A hand splint has a flat aluminium bar, 2 mm thick and about 16 mm wide, across the palm. From it something must reach down into the web between thumb and index finger, to keep the splint from creeping along the hand. Take the middle of the fixing area on the bar's outer face as datum. On our reference hand the skin of the web lies about 9 mm toward the wrist from there. It runs some 20 mm away from the bar and curves forward at a radius of about 11 mm.

The skin has no feeling, so it must meet a smooth, broad face and no edges. The grip does not load this piece; allow 10 N from the web. Clinicians may want to adjust the curve by hand. Sweat is constant. Quantity: 150 a year, one per splint.

A bent blade follows the web better than a block, and a clinician can reset its curve. I use 304 sheet, 1.2 mm thick and 15 mm wide. With 10 N at the blade's full height of 17.3 mm the stress is 173 / 3.6 = 48 MPa in the fold and 173 / 2.3 = 75 MPa across the two rivet holes. The sheet yields at some 205 MPa, so it keeps its shape in use but still yields to pliers.

The heel lies flat on the bar. An 85° fold of 3 mm inside radius turns the blade down. A 64° roll of 10 mm inside radius then curls it forward, so its convex face, 11.2 mm in radius, meets the skin. A straight tip of 7 mm would run √(11.2² + 7²) − 11.2 = 2.0 mm into skin that keeps its curve, edge first. So the tip is rolled on by another 72° at 5 mm inside radius, and only 0.5 mm before this roll and 0.5 mm after it are straight. Its edge then lies 9.2 mm from the centre of the 64° roll, which is 11.2 − 9.2 = 2.0 mm clear of the skin. The tip's corners are rounded to 5 mm and the heel's to 3 mm.

Two rivet holes of 2.7 mm, 7.5 mm apart, stop it from turning. Their edges stay 3.1 mm from the fold, so they can be cut by laser with the outline. Tumbling rounds the edges.

The part in FreeCAD (millimetres):

```python
"""Web support.

The origin is the datum on the bar's outer face. X runs toward the wrist and z away from the bar,
so the blade, which reaches down on the hand, points up here.
"""

import math
import FreeCAD as App
import Part
from FreeCAD import Vector

CLIP_T = 1.2
RIVET_D = 2.5
RIVET_PLAY = 0.2
WEB_W, WEB_LEG, WEB_ROWS, WEB_TIP, WEB_RIVET_PITCH = 15, 4, [(4.5, 85, 3), (1.8, 64, 10), (0.5, 72, 5)], 0.5, 7.5  # the last bend rolls the edge away from the skin
LEG_ROUND, TIP_ROUND = 3, 5


def shift(x, y, z):
    return App.Placement(Vector(x, y, z), App.Rotation())


def tilt(angle):
    """A turn that folds up by the angle."""
    return App.Placement(Vector(0, 0, 0), App.Rotation(Vector(0, 1, 0), -angle))


def bend(t, angle, radius, width):
    """A strip that starts upright at x = 0 and folds up."""
    w = width / 2
    section = Part.Face(Part.makePolygon([Vector(0, -w, 0), Vector(0, w, 0), Vector(0, w, t), Vector(0, -w, t), Vector(0, -w, 0)]))
    return section.revolve(Vector(0, 0, t + radius), Vector(0, -1, 0), angle)


def tip_corner(turn):
    """A point of the blank on the tip's rounded corner, measured from the end of the last bend."""
    return WEB_TIP - TIP_ROUND + TIP_ROUND * math.sin(turn), WEB_W / 2 - TIP_ROUND + TIP_ROUND * math.cos(turn)


# where the rounded corner leaves the last bend
TIP_TURN = math.asin((TIP_ROUND - WEB_TIP) / TIP_ROUND)


def wedge(t, angle, radius):
    """The outline of the blank, carried straight through the curved sheet of the last bend."""
    k = 0.38 if radius <= t else 0.43 if radius <= 3 * t else 0.5
    allowance = math.radians(angle) * (radius + k * t)
    near, far = radius / 3, radius + 2 * t

    def cast(point, reach):
        x, y = point
        return Vector(reach * math.tan(math.radians(angle) * (x / allowance - 0.5)), y, -reach)

    # the corners run on a little past the end of the bend
    left = [tip_corner(TIP_TURN * i / 16) for i in range(21)]
    left = [(allowance + x, y) for x, y in left]
    right = [(x, -y) for x, y in left]
    back_left, back_right = (-1, WEB_W / 2), (-1, -WEB_W / 2)
    runs = [
        [back_left, back_right],
        [back_right, right[0]],
        right,
        [right[-1], left[-1]],
        left[::-1],
        [left[0], back_left],
    ]

    walls, rims = [], ([], [])
    for run in runs:
        low, high = [[cast(p, reach) for p in run] for reach in (near, far)]
        if len(run) == 2:
            pair = [Part.makeLine(*low), Part.makeLine(*high)]
            walls.append(Part.Face(Part.makePolygon([low[0], low[1], high[1], high[0], low[0]])))
        else:
            pair = []
            for points in (low, high):
                curve = Part.BSplineCurve()
                curve.interpolate(Points=points, Parameters=[float(i) for i in range(len(points))])
                pair.append(curve.toShape())
            walls.append(Part.makeRuledSurface(*pair))
        for rim, edge in zip(rims, pair):
            rim.append(edge)
    caps = [Part.Face(Part.Wire(rim)) for rim in rims]
    solid = Part.makeSolid(Part.makeShell(walls + caps))
    return solid.transformed((shift(0, 0, t + radius) * tilt(angle / 2)).toMatrix())


WEB_RIVETS = [(0, way * WEB_RIVET_PITCH / 2) for way in (-1, 1)]

# the leg, with its rounded corners and rivet holes
leg = Part.makeBox(WEB_LEG + WEB_ROWS[0][0], WEB_W, CLIP_T, Vector(-WEB_LEG, -WEB_W / 2, 0))
corners = [e for e in leg.Edges if abs(e.CenterOfMass.x + WEB_LEG) < 1e-3 and abs(e.CenterOfMass.z - CLIP_T / 2) < 1e-3]
leg = leg.makeFillet(LEG_ROUND, corners)
for x, y in WEB_RIVETS:
    leg = leg.cut(Part.makeCylinder((RIVET_D + RIVET_PLAY) / 2, CLIP_T + 2, Vector(x, y, -1)))

flats = [leg] + [Part.makeBox(straight, WEB_W, CLIP_T, Vector(0, -WEB_W / 2, 0)) for straight, _, _ in WEB_ROWS[1:]]

# the tip's corners start in the last bend
bends = [bend(CLIP_T, angle, radius, WEB_W) for _, angle, radius in WEB_ROWS[:-1]]
_, angle, radius = WEB_ROWS[-1]
bends.append(bend(CLIP_T, angle, radius, WEB_W + 2).common(wedge(CLIP_T, angle, radius)))

# the flat end of the tip
a, b, c = [tip_corner(turn) for turn in (TIP_TURN, (TIP_TURN + math.pi / 2) / 2, math.pi / 2)]
tip = Part.Face(Part.Wire([
    Part.makeLine(Vector(a[0], a[1], 0), Vector(a[0], -a[1], 0)),
    Part.Arc(Vector(a[0], -a[1], 0), Vector(b[0], -b[1], 0), Vector(c[0], -c[1], 0)).toShape(),
    Part.makeLine(Vector(c[0], -c[1], 0), Vector(c[0], c[1], 0)),
    Part.Arc(Vector(c[0], c[1], 0), Vector(b[0], b[1], 0), Vector(a[0], a[1], 0)).toShape(),
])).extrude(Vector(0, 0, CLIP_T))

# each piece starts where the one before it ends
solids, place = [], App.Placement()
for (straight, angle, radius), flat, curved in zip(WEB_ROWS, flats, bends):
    solids += flat.transformed(place.toMatrix()).Solids
    place = place * shift(straight, 0, 0)
    solids += curved.transformed(place.toMatrix()).Solids
    centre = CLIP_T + radius
    place = place * shift(0, 0, centre) * tilt(angle) * shift(0, 0, -centre)
solids += tip.transformed(place.toMatrix()).Solids

result = solids[0].multiFuse(solids[1:], 1e-4)
Part.show(result)
```
